A drone's frame has two flat decks, each 3 mm thick, with a 40 mm gap between them. This part closes the gap along one hollow edge, to keep spray off the electronics.

Measured from the centre of the hollow's arc:

- The decks' edge has radius 165 over 90 degrees, then runs on straight for 11 mm at each end, into a corner of 4 mm radius.
- Both decks have 3.3 mm holes on radius 170, at ±9 and ±32 degrees from the middle.
- Beside the straight ends, metal blocks stand 3 mm in from the edge.
- The upper deck is lowered on last and must find the part by itself.
- It carries only wind and handling, outdoors.
- 200 are needed a year.

Nothing loads this wall, so it can be thin, but it has to follow a curve and locate itself in eight holes. Printing in PA12 powder gives the curve, the pegs and the straight ends in one piece without a tool, which suits 200 a year.

The wall is 1.5 mm thick and 39.6 mm high. It starts 0.5 mm inside the decks' edge, so 1 mm is left to the metal blocks. Its ends run on straight for 14 mm, so the last 3 mm pass the decks' rounded corners and stand up to 0.6 mm outside them, where nothing is in the way.

Wall and columns are 0.4 mm lower than the gap. Powder printing holds about ±0.3 mm, so a wall of the gap's full 40 mm could come out at 40.3 mm and prop the decks apart. At 39.6 mm the tallest is 39.9 mm and still clears. A slit of 0.1 to 0.7 mm stays open under the upper deck, at most 2% of the gap.

Four 3 mm pegs stand out at top and bottom, with 0.3 mm of play in their holes. They are 2.7 mm long. The wall stands on the lower deck, so the lower ones reach 2.7 mm into that deck and the upper ones 2.3 mm into theirs. Both decks are 3 mm thick, so none stands proud. A 0.4 mm chamfer on their tips leads them in as the deck comes down. A 7.6 mm column joins each upper peg to the lower one, because the pegs stand 1.5 mm clear of the thin wall, which alone would give them no root.

CAD program (build123d, mm):

```python
"""End wall. The origin is the middle of the hollow's edge (the waist), halfway up the wall; the arc's centre is at x = 165."""

import math
from build123d import *

PLATE_T, PLATE_GAP = 3, 40
STUB_W, STUB_END, WAIST_R = 42, 201, 165  # width of the decks' four stubs, their end from the frame's centre, and the radius of the hollow between two of them
WAIST_CENTRE = (WAIST_R + STUB_W / 2) * math.sqrt(2)
WAIST = WAIST_CENTRE - WAIST_R
WALL_T, WALL_INSET, PEG_D, PEG_INSET = 1.5, 0.5, 3, 5
WALL_H = PLATE_GAP - 0.4  # printed 0.3 too tall, it still doesn't prop the decks apart
PEG_ANGLES = (9, 32)  # from the middle of a waist
CUT = Mode.SUBTRACT


def polar(r, angle):
    return r * math.cos(math.radians(angle)), r * math.sin(math.radians(angle))


def turned(point, angle):
    c, s = polar(1, angle)
    return point[0] * c - point[1] * s, point[0] * s + point[1] * c


def pegs(side):
    """Where the walls' pegs stand along the waist that faces this way."""
    return [turned((WAIST_CENTRE - x, s * y), side) for s in (-1, 1) for x, y in (polar(WAIST_R + PEG_INSET, a) for a in PEG_ANGLES)]


start = -WAIST_R

centre, outer = (WAIST_R, 0), WAIST_R + WALL_INSET
run = STUB_END - 1 - WAIST_CENTRE / math.sqrt(2)
spots = [(x - WAIST, y) for x, y in pegs(0) if y > start]
with BuildPart() as wall:
    with BuildSketch():
        with Locations(centre):
            Circle(outer + WALL_T)
            Circle(outer, mode=CUT)
        Polygon(centre, (-WAIST_R, 2 * WAIST_R), (-WAIST_R, -2 * WAIST_R), align=None, mode=Mode.INTERSECT)
        for s in (-1, 1):
            x, y = polar(outer + WALL_T / 2, 45)
            with Locations(Location((WAIST_R - x, s * y, 0), (0, 0, s * 45))):
                Rectangle(run, WALL_T, align=(Align.MIN, Align.CENTER))
        with Locations((0, start)):
            Rectangle(4 * WAIST_R, 4 * WAIST_R, align=(Align.CENTER, Align.MIN), mode=Mode.INTERSECT)
        with Locations(*spots):
            Circle(PEG_INSET - WALL_INSET - 0.7)
    extrude(amount=WALL_H / 2, both=True)
    with Locations(*spots):
        Cylinder(PEG_D / 2, WALL_H + 2 * PLATE_T - 0.6)
    chamfer(wall.edges().group_by(Axis.Z)[0] + wall.edges().group_by(Axis.Z)[-1], 0.4)

result = wall.part
```
